The right side of a lift mast has an outer post and an inner post at the front, and the same pair at the rear. Each inner post carries a guide rail. This beam ties the tops of one pair together, so a mast has two and four are made a year.

Measured from the outer post's centre:

- The inner post's centre is at 190 mm. Both posts are 30 mm wide with an M8 thread in the top.
- A cross member, 30 mm square with an M8 thread in its end, meets the beam's side at 168 mm.
- A diagonal brace is bolted to the underside at about 114 mm. Its exact place is found at assembly.
- The guide rail's load bends the inner post with 38 N m over its height of 810 mm, which pushes this beam sideways with 47 N at the inner post.
- The outer ends should finish flush with the posts.

The brace's place is only found at assembly, which suits a slot with a sliding nut. I use 30 mm slotted profile in 6063-T6, sawn to 220 mm. That is 190 mm between centres plus 15 mm at each end, flush with both posts.

Two 9 mm holes pass down through the beam at 15 and 205 mm, for M8 screws into the posts. The slot on top is opened to 13.5 mm so the heads sink below the surface. A third hole crosses the beam level at 183 mm for the cross member. It lies 22 mm from the post's screw, so the two 9 mm holes keep 13 mm of metal between them.

The side load is small: 47 N x 190 mm = 9 N m, or about 6 MPa.

The model, in CadQuery:

```python
"""Right beam. It lies along z from its outer end, which is 15 mm outside the outer post's centre; +y is up."""

import cadquery as cq

CELL = 30
SLOT_MOUTH, SLOT_LIP, SLOT_WIDE, SLOT_KNEE, SLOT_FLOOR, SLOT_DEEP = 8.2, 2, 16.5, 5.5, 10.5, 8.5
CORE_HOLE, CORNER_WALL, PROFILE_EDGE = 6.8, 1.3, 1
HEAD_HOLE = 13.5
CLEAR = 9
RIGHT_TOWER_X = (-210, -20)  # outer post, inner post
TOP_SILL_X = -42
RIGHT_BEAM = RIGHT_TOWER_X[1] - RIGHT_TOWER_X[0] + CELL


def slot_points(half):
    """The slot of the face at x = half, from its lower lip to its upper."""
    side = [
        (half, SLOT_MOUTH / 2),
        (half - SLOT_LIP, SLOT_MOUTH / 2),
        (half - SLOT_LIP, SLOT_WIDE / 2),
        (half - SLOT_KNEE, SLOT_WIDE / 2),
        (half - SLOT_DEEP, SLOT_FLOOR / 2),
    ]
    return [(x, -y) for x, y in side] + side[::-1]


def profile(length):
    half = CELL / 2
    side = slot_points(half) + [(half, half - PROFILE_EDGE), (half - PROFILE_EDGE, half)]
    end = [(-y, x) for x, y in side]
    rim = side + end + [(-x, -y) for x, y in side + end]
    hollow = SLOT_WIDE / 2 - half + 2 * CORNER_WALL  # inner edge, measured back from the slot
    hollow = half - CORNER_WALL - (half - (half - SLOT_WIDE / 2 - CORNER_WALL))
    hollow = abs(hollow)
    pitch = 2 * (half - CORNER_WALL) - hollow
    return (
        cq.Workplane("XY")
        .polyline(rim).close()
        .moveTo(0, 0).circle(CORE_HOLE / 2)
        .rarray(pitch, pitch, 2, 2).rect(hollow, hollow)
        .extrude(length)
    )


def across(places, plane, *sides):
    """Screw holes at these distances along a profile, with room for the head on the sides named."""
    points = [(0, at) for at in places]
    holes = cq.Workplane(plane).pushPoints(points).circle(CLEAR / 2).extrude(CELL, both=True)
    for side in sides:
        heads = (
            cq.Workplane(plane)
            .workplane(offset=side * (CELL / 2 - SLOT_DEEP))
            .pushPoints(points)
            .circle(HEAD_HOLE / 2)
            .extrude(side * CELL)
        )
        holes = holes.union(heads)
    return holes


result = (
    profile(RIGHT_BEAM)
    .cut(across((CELL / 2, RIGHT_BEAM - CELL / 2), "XZ", -1))  # heads on +y
    .cut(across([TOP_SILL_X - RIGHT_TOWER_X[0] + CELL / 2], "YZ", 1, -1))
)
```
